A ring that stops an air cylinder's piston softly at the end of its stroke. Each cylinder has four: 6,000 a year.

- Datum: the head's inner face, z towards the piston.
- It is held by a round boss on the head, 1.5 mm high, 19.25 mm across at the foot and 20 mm at the top. No other fixing.
- A 3 mm air hole in the head, 16.6 mm or more from the axis, must stay open.
- The piston's flat face, 36.4 mm across, should land at z = 2.5 and must never reach the boss.
- Load: 1,200 N at rest, about 3.9 kN in a blow, both at 10 bar.
- Air must reach the middle of the piston while it rests here.
- −20 to +80 °C, greased.

The ring must be soft enough to take a blow within the 1 mm above the boss, and tough enough to keep doing so. I choose polyurethane of 90 Shore A, injection-moulded.

It is 30 mm outside, which as moulded is 0.1 mm clear of the air hole, and 2.5 mm thick. The bore widens from 19 mm at the foot by 14° a side, matching the boss but 0.25 mm smaller, so it snaps on and grips.

Four airways, 2 mm wide and 1 mm deep, cross the top. Without them the ring would seal against the piston and keep air from its middle. They leave about 346 mm² of contact, so the resting load is 3.5 MPa. I estimate 0.35 mm of give at rest. That pushes 346 × 0.35 = 121 mm³ aside, which bulges the ring outwards by 0.6 mm at most. It then overlaps the edge of the air hole, but leaves about 2.4 mm of its 3 mm open. I estimate 0.8 mm of give in the worst blow, which a test must confirm.

Taper and airways open towards the same side, so one mould half forms them and a flat plate forms the underside.

CAD program (OpenSCAD, mm):

```openscad
// Bumper.

$fn = 96;

BOSS_H = 1.5;
BOSS_UNDERCUT = 14;
BUMPER_D = 30;
BUMPER_BORE = 19;
BUMPER_T = 2.5;
AIRWAYS = 4;
AIRWAY_W = 2;
BOSS_SLOPE = tan(BOSS_UNDERCUT);

// A half section of [radius, z] points, revolved about z.
module turned(profile) {
    rotate_extrude() polygon(profile);
}

module bumper() {
    turned([
        [BUMPER_BORE / 2, 0],
        [BUMPER_D / 2, 0],
        [BUMPER_D / 2, BUMPER_T],
        [BUMPER_BORE / 2 + BUMPER_T * BOSS_SLOPE, BUMPER_T],
    ]);
}

// airways to the middle of a landed piston
module airways() {
    for (i = [0 : AIRWAYS - 1])
        rotate(i * 360 / AIRWAYS)
            translate([BUMPER_D / 4, -AIRWAY_W / 2, BOSS_H])
                cube([BUMPER_D / 2, AIRWAY_W, BUMPER_T]);
}

difference() {
    bumper();
    airways();
}
```
